A toothed belt runs in a pocket in the side of a robot's wrist, and we need the lid that closes it, 400 a year. Datum is the wrist's tilt axis on the arm's flat face, with x forward. The arm's outline there runs from x = 119 to −334 mm and is 239 mm high at the axis, narrowing to 200 at x = −150; the pocket's edge lies at least 12 mm inside it. Pulleys at x = 0 and −240 stand 8 mm out of the face, and the belt tensioner's screw 11 mm. The face has M6 threads at (79, ±78), (−118, ±90), (−205, ±90) and (−290, ±86). The wrist gets knocked against fixtures, and dust and water jets must stay out. The belt is inspected from here.

The cover must clear a screw that stands 11 mm out and survive knocks, so I give it 15 mm of room under a 12 mm roof. It is 27 mm high in all, with a 14 mm radius round the top so that it glances off things.

A356 sand casting suits 400 a year and gives thick walls and curves without machining from a large plate. The outline stays about 0.5 mm inside the arm's, so there is hardly a step between them. The 16 mm wall bears on the rim of the pocket. Its joint face is milled flat and sealed with liquid gasket. Six of the eight screws have bosses inside, where the wall alone wouldn't hold them. The heads sit in 11 mm counterbores, 12 mm above the joint. The sides have 3° of draft.

CAD program (CadQuery, mm):

```python
"""Wrist cover."""

import math
import cadquery as cq

FORK_R = 123
FORK_SIDE = [(FORK_R, -FORK_R, FORK_R - 3), (FORK_R, FORK_R, FORK_R - 3), (-15, FORK_R, 60), (-150, 102, 300), (-338, 114, 62), (-338, -114, 62), (-150, -102, 300), (-15, -FORK_R, 60)]
COVER_H, COVER_ROOM, COVER_SCREWS = 27, 15, [(79, 78), (-118, 90), (-205, 90), (-290, 86)]
CLEAR = {3: 3.4, 4: 4.5, 5: 5.5, 6: 6.6, 8: 9, 10: 11, 12: 13.5, 16: 17.5, 20: 22, 24: 26}


def grid(w, h):
    return [(-w / 2, -h / 2), (w / 2, -h / 2), (w / 2, h / 2), (-w / 2, h / 2)]


def oblong(w, h, r=0, at=(0, 0)):
    return [(at[0] + x, at[1] + y, r) for x, y in grid(w, h)]


def corners(points):
    """Each corner (x, y, radius) of a closed outline as the start, middle and end of its arc."""
    out = []
    for before, here, after in zip(points[-1:] + points[:-1], points, points[1:] + points[:1]):
        p, r = cq.Vector(*here[:2]), here[2]
        a, b = (cq.Vector(*before[:2]) - p).normalized(), (cq.Vector(*after[:2]) - p).normalized()
        half = a.getAngle(b) / 2
        run = r / math.tan(half)
        out.append((p + a * run, p + (a + b).normalized() * (r / math.sin(half) - r), p + b * run))
    return out


def outline(points, level):
    """A closed wire at that level through corners with their radii."""
    turns, edges = corners(points), []
    for (start, middle, end), following in zip(turns, turns[1:] + turns[:1]):
        edges.append(cq.Edge.makeThreePointArc(start, middle, end))
        edges.append(cq.Edge.makeLine(end, following[0]))
    return cq.Wire.assembleEdges(edges).translate(cq.Vector(0, 0, level))


def inset(points, by):
    """The outline with every side moved inward."""
    out = []
    for before, here, after in zip(points[-1:] + points[:-1], points, points[1:] + points[:1]):
        p, r = cq.Vector(*here[:2]), here[2]
        a, b = (p - cq.Vector(*before[:2])).normalized(), (cq.Vector(*after[:2]) - p).normalized()
        moved = p + cq.Vector(-a.y - b.y, a.x + b.x) * (by / (1 + a.dot(b)))
        out.append((moved.x, moved.y, max(r - math.copysign(1, a.cross(b).z) * by, 1)))
    return out


def drafted(points, level, height, taper):
    """A prism that tapers upward from the level."""
    top = inset(points, height * math.tan(math.radians(taper)))
    return cq.Workplane(obj=cq.Solid.makeLoft([outline(points, level), outline(top, level + height)], True))


COVER_SPOTS = [(x, side * y) for x, y in COVER_SCREWS for side in (1, -1)]
COVER_PARTING = -2


def cover_form(side):
    return drafted(inset(side, 4), COVER_PARTING, COVER_H - COVER_PARTING, 3).faces(">Z").edges().fillet(14)


def cover_core(side):
    core = drafted(inset(side, 20), COVER_PARTING, COVER_ROOM - COVER_PARTING, 3)
    for x, y in COVER_SPOTS[2:]:
        core = core.cut(drafted(oblong(22, 44, 10, (x, y + math.copysign(11, y))), COVER_PARTING - 2, 30, -3))
    return core


joint = cq.Workplane("XY", origin=(-100, 0, 0)).rect(486, 282).extrude(-5)

cover = cover_form(FORK_SIDE).cut(cover_core(FORK_SIDE)).cut(joint)
cover = (
    cover.faces(">Z")
    .workplane(origin=(0, 0, COVER_H))
    .pushPoints(COVER_SPOTS)
    .cboreHole(CLEAR[6], 11, COVER_H - COVER_ROOM + 3)
)

result = cover
```
